- Gives a toy robot two glowing cyan eyes with level stripes, seen through a clear visor.
- Depths are measured forward from the neck's axis, heights from the floor.
- In front lies a black mask with two oval openings, 19.1 mm wide and 25.1 mm high, centred 14.2 mm to each side at 227 mm. A collar about 1.2 mm thick round each opening ends at a depth of 26.5 mm.
- Behind, two light wells with the same ovals end at 25.3 mm. One cyan lamp shines into each from behind.
- In front of the eyes, the visor's inside is at 31 mm or more.
- A 110 N push on the visor passes from the mask through this piece to the wells.
- No light may leak round the eyes, and nothing may come loose. 100,000 a year.

One moulding for both eyes saves handling and keeps the pair level, so a bridge 8 mm high joins them. The material is frosted polycarbonate, which spreads the lamps' cyan light and is tough enough for the push.

Each eye has a flange 1.2 mm thick that fills the space between mask and light well. It stands out 1.6 mm round the oval, so both clamp it and no glue is needed. The collars press on about 2 x 69 x 1.2 = 166 mm², so 110 N is only 0.7 MPa.

The eyes stand 3.1 mm forward into the mask's openings, with about 0.2 mm of play, and stay behind the visor. They are hollow from the rear, which leaves a 1.5 mm face that lights evenly and cools without sinks.

Eight grooves cross each face at 2.5 mm pitch. They are 1.3 mm wide and 0.5 mm deep with 45-degree sides, which bend the light and show as stripes without printing.

The model, in FreeCAD:

```python
"""Eye lens. Both eyes in one frosted moulding, each with its stripes."""

import math
import FreeCAD as App
import Part
from FreeCAD import Vector

THIN = 1.2  # ribs and small hidden walls
EYE_X, EYE_Z, EYE, STRIPES, STRIPE_PITCH = 14.2, 227, (9.5, 12.5), 8, 2.5
EYE_SEAT, EYE_FACE = -26.5, -29.6


def sin(degrees):
    return math.sin(math.radians(degrees))


def cos(degrees):
    return math.cos(math.radians(degrees))


def tan(degrees):
    return math.tan(math.radians(degrees))


def oval(a, b, at, y):
    """A closed curve of half axes a and b, across y."""
    turns = [108 + 18 * k for k in range(20)]
    points = [Vector(at[0] + a * cos(t), y, at[1] + b * sin(t)) for t in turns]
    curve = Part.BSplineCurve()
    curve.interpolate(Points=points, PeriodicFlag=True, Parameters=[float(k) for k in range(21)])
    return Part.Wire([curve.toShape()])


def oval_prism(at, half_axes, start, end, draft=0.0, inset=0.0):
    insets = (inset, inset + tan(draft) * abs(end - start))
    wires = [oval(half_axes[0] - d, half_axes[1] - d, at, y) for y, d in zip((start, end), insets)]
    return Part.makeLoft(wires, True, True)


def stadium(u, v, half_long, r, y):
    def spot(x, z):
        return Vector(u + x, y, v + z)

    straight = half_long - r
    return Part.Wire([
        Part.LineSegment(spot(-straight, -r), spot(straight, -r)).toShape(),
        Part.Arc(spot(straight, -r), spot(half_long, 0), spot(straight, r)).toShape(),
        Part.LineSegment(spot(straight, r), spot(-straight, r)).toShape(),
        Part.Arc(spot(-straight, r), spot(-half_long, 0), spot(-straight, -r)).toShape(),
    ])


def stripe(u, v, half_long, r, depth):
    """A groove in the face. Its long sides slope at 45 degrees, its ends run in by sqrt(2) times the depth."""
    return Part.makeLoft([
        stadium(u, v, half_long, r, EYE_FACE),
        stadium(u, v, half_long - math.sqrt(2) * depth, r - depth, EYE_FACE + depth),
    ], True, True)


def eyes(inset, start, end, draft=0.0):
    return [oval_prism((s * EYE_X, EYE_Z), EYE, start, end, draft, inset) for s in (1, -1)]


bridge = Part.makeBox(12, THIN, 8, Vector(-6, EYE_SEAT, EYE_Z - 4))
lens = bridge.fuse(eyes(-1.6, EYE_SEAT + THIN, EYE_SEAT)).removeSplitter()
lens = lens.fuse(eyes(0.15, EYE_SEAT, EYE_FACE, 1)).removeSplitter()
lens = lens.cut(eyes(1.4, EYE_SEAT + THIN, EYE_FACE + 1.5, 1))

heights = [(k - (STRIPES - 1) / 2) * STRIPE_PITCH for k in range(STRIPES)]
stripes = [stripe(s * EYE_X, EYE_Z + h, EYE[0] * math.sqrt(1 - (h / EYE[1]) ** 2) - 1.8, 0.65, 0.5) for h in heights for s in (1, -1)]
lens = lens.cut(stripes)

result = lens
Part.show(result)
```
